The thigh cuff passes the push of an exoskeleton's hip drive to the wearer's leg. Its datum is the flat face of a block on the outside of the thigh, 165 mm below the hip axis.

- The block is 22 mm wide fore and aft and 32 mm long, with two M5 screws 20 mm apart along the leg.
- The cuff can be set at the middle height or 20 mm above or below it.
- Thighs are 130 to 180 mm across, their middle 77 to 102 mm in from the block's face. An 8 mm pad goes between.
- A seated wearer must be strapped in from the front. A 50 mm strap, 1.5 mm thick, closes the cuff inside and in front, and its ends are stitched to the cuff in loops.
- The drive gives 42 N m at the hip, so the push is 290 N fore and aft at the highest setting.
- 200 a year, for both legs.

Support is needed outside and behind, and the front has to stay open. A quarter shell does that: a flat part on the block, a 90° curve with an 80 mm inside radius, and 18 mm of straight end. Less the pad, the curve suits a thigh 144 mm across. The strap draws thinner ones into it and takes up larger ones.

At the block's rear edge the push bends the 4 mm shell with 290 × 102 = 29.6 N m on the largest thigh. At the highest setting 27 mm of its width lie on the block. Alone, they would see 29,600/(27 × 4²/6) = 411 MPa, which 7075-T6 carries, as it yields at nearly 500 MPa. Rolling stretches its outer skin by only 2/82 = 2.4%. So it is laser cut, rolled and anodised.

Two ears lengthen the flat part to make room for four holes 20 mm apart. Any neighbouring pair fits the block, which gives the three heights. At each end the strap goes through a 52 × 5 mm slot and round an 8 mm bar. The shell has no left or right hand.

The part in CadQuery (millimetres):

```python
"""Thigh cuff."""

import cadquery as cq

PITCH = 20
BAND = 50
CUFF_T = 4
CUFF_W, CUFF_FRONT, CUFF_REAR, CUFF_TIP = 62, 33, 11, 18
CUFF_BAR, CUFF_SLOT = 8, 5  # at each end of the shell the webbing goes through a slot and round a bar, and is stitched to itself
CUFF_EAR = 14
CUFF_R = 80
CLEAR = {3: 3.4, 4: 4.5, 5: 5.5, 6: 6.6}

CUFF_BOLTS = [(0, k * PITCH / 2) for k in (-3, -1, 1, 3)]


def webbing_slot(plane):
    """The slot behind the bar at one end of a shell."""
    outline = cq.Sketch().rect(CUFF_SLOT, BAND + 2).vertices().fillet(1)
    return cq.Workplane(plane).placeSketch(outline).extrude(CUFF_T)


def make_thigh_cuff():
    outer = CUFF_R + CUFF_T
    end_x, end_z = CUFF_REAR + outer, outer + CUFF_TIP
    slot_in = CUFF_BAR + CUFF_SLOT / 2

    # The edge view of the bent strip
    shell = (
        cq.Workplane("XZ")
        .moveTo(-CUFF_FRONT, 0)
        .lineTo(CUFF_REAR, 0)
        .tangentArcPoint((outer, outer))
        .lineTo(end_x, end_z)
        .lineTo(end_x - CUFF_T, end_z)
        .lineTo(end_x - CUFF_T, outer)
        .tangentArcPoint((-CUFF_R, -CUFF_R))
        .lineTo(-CUFF_FRONT, CUFF_T)
        .close()
        .extrude(CUFF_W / 2, both=True)
    )

    # The flat part of a cuff, with an ear up and down the link
    ears = cq.Workplane("XY").box(
        CUFF_EAR, 2 * CUFF_BOLTS[-1][1] + CUFF_EAR, CUFF_T, centered=(True, True, False)
    )
    ear_roots = cq.selectors.BoxSelector(
        (-CUFF_EAR / 2 - 1, -CUFF_W / 2 - 1, 0),
        (CUFF_EAR / 2 + 1, CUFF_W / 2 + 1, CUFF_T),
    )
    shell = (
        shell.union(ears)
        .edges("|Z").edges(ear_roots).fillet(1.5)
        .edges("|Z and (<Y or >Y)").fillet(4)
        .edges("|Z and <X").fillet(4)
        .edges("|X and >Z").fillet(4)
    )

    bolts = cq.Workplane("XY").pushPoints(CUFF_BOLTS).circle(CLEAR[5] / 2).extrude(CUFF_T)
    front = cq.Plane((-CUFF_FRONT + slot_in, 0, 0), (1, 0, 0), (0, 0, 1))
    tip = cq.Plane((end_x, 0, end_z - slot_in), (0, 0, 1), (-1, 0, 0))
    return shell.cut(bolts).cut(webbing_slot(front)).cut(webbing_slot(tip))


result = make_thigh_cuff()
```
